Two narrow glazed doors close the rear of a machine guard, and each needs a top and a bottom member. The door is 305 mm wide over two uprights, 45 wide and 20 thick, and your part fits between them and lies flush on both faces. M6 screws come through the uprights, 28 mm from the door's top or bottom edge and at mid-thickness.

A 5 mm clear pane sits in a rubber channel, 8 wide and 10 deep, that runs round the inside of the frame. At the top, a safety-switch actuator is screwed to the inner face with two M5 screws, 26 mm apart. Their middle is 35 mm from the free upright and 17 mm from the door's edge. Its magnet pulls with 20 N. Doors come in both hands; I'd like a single part for all 80 places a year.

Two uprights take 90 mm of the door's 305, so the rail is 215 mm long. It uses a 45 x 20 mm profile in 6063-T6, flush with them, with 2.5 mm outer walls and a groove for the rubber channel, 8 x 10 mm. The groove comes with the profile, so nothing has to be milled along the length.

A port in the section lies 28 mm from the outer edge at mid-thickness, exactly where the corner screws arrive. Its ends are only tapped M6. The block of metal round the port is 14 mm wide, so that it ends at the groove's floor, 35 mm from the outer edge. A block 15.5 mm wide would stand 0.75 mm into the groove and leave 9.25 mm for a channel 10 mm deep.

The actuator's screws need more metal than a 2.5 mm wall. A solid web, 10 mm wide and centred 17 mm from the edge, gives them blind M5 threads. Pairs are tapped near both ends, so the rail fits top or bottom and either hand, and unused threads stay empty. It is sawn, machined in a jig and anodised.

The model, in CadQuery:

```python
"""Rear door rail.

The rail's length runs along z, with its middle at 0. x runs from the door's top or bottom edge toward the pane, y from the outer face to the inner one.
"""

import math
import cadquery as cq

STILE_W, STILE_T, STILE_WALL, STILE_WEB, STILE_PORT = 45, 20, 2.5, 17, 28  # outside width and thickness, wall, then the middles of web and port from the outer edge
GLAZE_W = 8
GLAZE_DEEP = 10
REAR_DOOR = 305
SWITCH_IN = 35
SWITCH_HOLES = 26
SIDES = (-1, 1)
PITCH = {3: 0.5, 4: 0.7, 5: 0.8, 6: 1, 8: 1.25, 10: 1.5, 12: 1.75, 16: 2}
TAP_DRILL = {4: 3.3, 5: 4.2, 6: 5, 8: 6.8, 10: 8.5, 12: 10.2, 16: 14}
WEB_W = 10


def thread_depth(size, depth):
    """Depth of thread for a screw that goes in by depth."""
    return math.ceil(depth + 1.5 * PITCH[size])


def stile(length):
    wall, floor = STILE_WALL, STILE_W - GLAZE_DEEP
    body = (
        cq.Workplane("XY")
        .box(STILE_W, STILE_T, length, centered=(False, False, True))
        .edges("|Z")
        .fillet(0.5)
    )
    groove = cq.Workplane("XY").box(2 * GLAZE_DEEP, GLAZE_W, length).translate((STILE_W, STILE_T / 2, 0))
    body = body.cut(groove)
    for x0, x1 in ((wall, STILE_WEB - WEB_W / 2), (STILE_WEB + WEB_W / 2, floor - wall)):
        chamber = (
            cq.Workplane("XY")
            .box(x1 - x0, STILE_T - 2 * wall, length)
            .edges("|Z")
            .fillet(0.5)
            .translate(((x0 + x1) / 2, STILE_T / 2, 0))
        )
        body = body.cut(chamber)
    port = (
        cq.Workplane("XY")
        .box(2 * (floor - STILE_PORT), 9, length)  # the port's block ends at the groove's floor
        .translate((STILE_PORT, STILE_T / 2, 0))
    )
    bore = cq.Workplane("XY").circle(TAP_DRILL[6] / 2).extrude(length, both=True).translate((STILE_PORT, STILE_T / 2, 0))
    return body.union(port).cut(bore)


length = REAR_DOOR - 2 * STILE_W
bar = stile(length)

# Threads in an extrusion's screw ports, which need no drilling.
for side in SIDES:
    end = cq.Workplane("XY", origin=(STILE_PORT, STILE_T / 2, side * length / 2))
    bar = bar.cut(end.circle(6 / 2).extrude(-side * thread_depth(6, 17)))

catch = [(0, k * (length / 2 - SWITCH_IN) + s * SWITCH_HOLES / 2) for k in SIDES for s in SIDES]
thread = thread_depth(5, 10)
inner = cq.Workplane("XZ", origin=(STILE_WEB, STILE_T, 0))
bar = (
    bar.copyWorkplane(inner)
    .pushPoints(catch)
    .circle(TAP_DRILL[5] / 2)
    .cutBlind(thread + math.ceil(2 * PITCH[5]))
    .copyWorkplane(inner)
    .pushPoints(catch)
    .circle(5 / 2)
    .cutBlind(thread)
)

result = bar
```
